A round brake, 72 across, stands on the flat outside of a chain case. A cup-shaped cover goes over it and needs a weatherproof joint to the case.

- Cover rim: 72.1 inside, 80 outside, with a 0.4 chamfer on its inner edge, so its flat face starts at 72.9. The case's seat is also 80 across.
- The cover stops on the brake itself, with its rim 1.2 above the case.
- The cover's screws pass through the brake, inside the rim.
- Rain, ice and spray to IP55, down to -15 °C.
- Needed: 100 a year. The joint is opened in service.

The cover stops on metal, so the gap is always 1.2 and the screws cannot crush the seal. Sheet 1.5 thick fills that gap with a squeeze of a fifth.

No screw crosses the rim, so a plain ring does the job. It is 80 outside, flush with cover and case, and 72.4 inside. That leaves 0.2 round the brake, which holds the ring in place while the cover goes on. The ring is 3.8 wide. The rim's chamfer spans the innermost 0.25 of that, which leaves 3.55 to seal on.

Silicone keeps its spring in frost and comes off the faces when the joint is opened. The ring is laser-cut from sheet.

The model, in build123d:

```python
"""Brake gasket."""

from build123d import *

BRAKE_D = 72
BRAKE_COVER_D = 80
GASKET_T = 1.5


def outline(*corners):
    """A face through corners (u, v) or (u, v, r): r rounds the corner, a negative r chamfers it."""
    face = Face(Wire.make_polygon([c[:2] for c in corners]))
    face = face if face.normal_at().Z > 0 else Face(Wire.make_polygon([c[:2] for c in corners[::-1]]))
    for u, v, *size in corners:
        if size and size[0]:
            corner = [face.vertices().sort_by_distance((u, v, 0))[0]]
            face = face.fillet_2d(size[0], corner) if size[0] > 0 else face.chamfer_2d(-size[0], -size[0], corner)
    return face


def lathed(*corners):
    """A solid turned about Z from corners (radius, z)."""
    return Solid.revolve(Plane.XZ * outline(*corners), 360, Axis.Z)


inner = BRAKE_D + 0.4
outer = BRAKE_COVER_D
z0 = 0
z1 = GASKET_T
edge = 0

with BuildPart() as piece:
    add(lathed((inner / 2, z0, -edge * bool(inner)), (outer / 2, z0, -edge), (outer / 2, z1, -edge), (inner / 2, z1, -edge * bool(inner))))

result = piece.part
```
